Seal the joint between a motor's flat rear shield and its encoder cover against splashed water. With the motor axis as origin, the shield has a 99.9 mm round spigot and two 3 mm pins at (±22, 71) mm. The cover's rebate leaves a 1.2 mm gap; it is 112 mm in diameter, with a 63 mm wide extension upward. Above the spigot the cover has a block 55 mm wide that ends 75 mm up. The passage inside it must stay open: 48.6 mm wide up to 66.9 mm, then 33.6 mm wide up to 71.8 mm. Screws outside the rebate close the joint metal to metal. The yearly number is 6,000, and the joint is opened whenever an encoder is changed.

The gap is fixed at 1.2 mm, so thickness decides the squeeze. A 1.5 mm sheet is compressed by 20%, enough to follow a machined face. I choose NBR, cut flat in one piece on a steel-rule die.

The round part is 108.6 mm outside and 101 mm inside, a 3.8 mm wide band. It clears the spigot, and leaves 1.7 mm to the rebate's wall for the rubber to spread. The tongue follows the block's 55 mm width and 75 mm height, and its opening matches the passage. The land round the opening is 3.2 mm wide, and at least 2.5 mm of rubber remains beside the pin holes.

A band this thin could slip into the opening while the cover is lowered. The two 3 mm holes grip the pins in the tongue's wide upper corners and hold it in place. Other sharp corners are rounded to 1 mm.

CAD program (CadQuery, mm):

```python
"""Cover gasket."""

import cadquery as cq

LEAD = 0.5  # the round opening's radius exceeds the spigot's nominal one by this
SEAT_W = 55
SEAT_Y = 75
COVER_WALL = 3.2
COVER_SPIGOT_D = 100
SEAT_RIB = (7.5, 8.1)
COVER_GASKET_D = 108.6
PIN_D = 3
PINS = [(-22, 71), (22, 71)]
GASKET_T = 1.5


def seat_tunnel():
    """The passage in the cover's block, narrowed at its top by a rib on each side."""
    wall, under, roof = SEAT_W / 2 - COVER_WALL, SEAT_Y - SEAT_RIB[1], SEAT_Y - COVER_WALL
    side = [(wall, 0), (wall, under), (wall - SEAT_RIB[0], under), (wall - SEAT_RIB[0], roof)]

    def at_rib(edge):
        c = edge.Center()
        return abs(c.y - under) < 0.01 and abs(c.x) < wall - 0.01

    def at_wall_or_roof(edge):
        c = edge.Center()
        return c.y > roof - 0.01 or (abs(c.x) > wall - 0.01 and c.y > 1)

    return (
        cq.Workplane("XY")
        .polyline(side + [(-x, y) for x, y in side[::-1]])
        .close()
        .extrude(GASKET_T)
        .edges("|Z")
        .filter(at_rib)
        .fillet(1)
        .edges("|Z")
        .filter(at_wall_or_roof)
        .fillet(1.8)
    )


gasket = (
    cq.Workplane("XY")
    .circle(COVER_GASKET_D / 2)
    .extrude(GASKET_T)
    .union(cq.Workplane("XY").box(SEAT_W, SEAT_Y, GASKET_T, centered=(True, False, False)))
    .cut(cq.Workplane("XY").circle(COVER_SPIGOT_D / 2 + LEAD).extrude(GASKET_T))
    .cut(seat_tunnel())
)

# the block's outer corners, and those where its walls meet the ring
gasket = (
    gasket.edges("|Z")
    .filter(lambda e: 1 < e.Center().y < COVER_SPIGOT_D / 2 or e.Center().y > SEAT_Y - 0.01)
    .fillet(1)
)

gasket = gasket.cut(cq.Workplane("XY").pushPoints(PINS).circle(PIN_D / 2).extrude(GASKET_T))

result = gasket
```
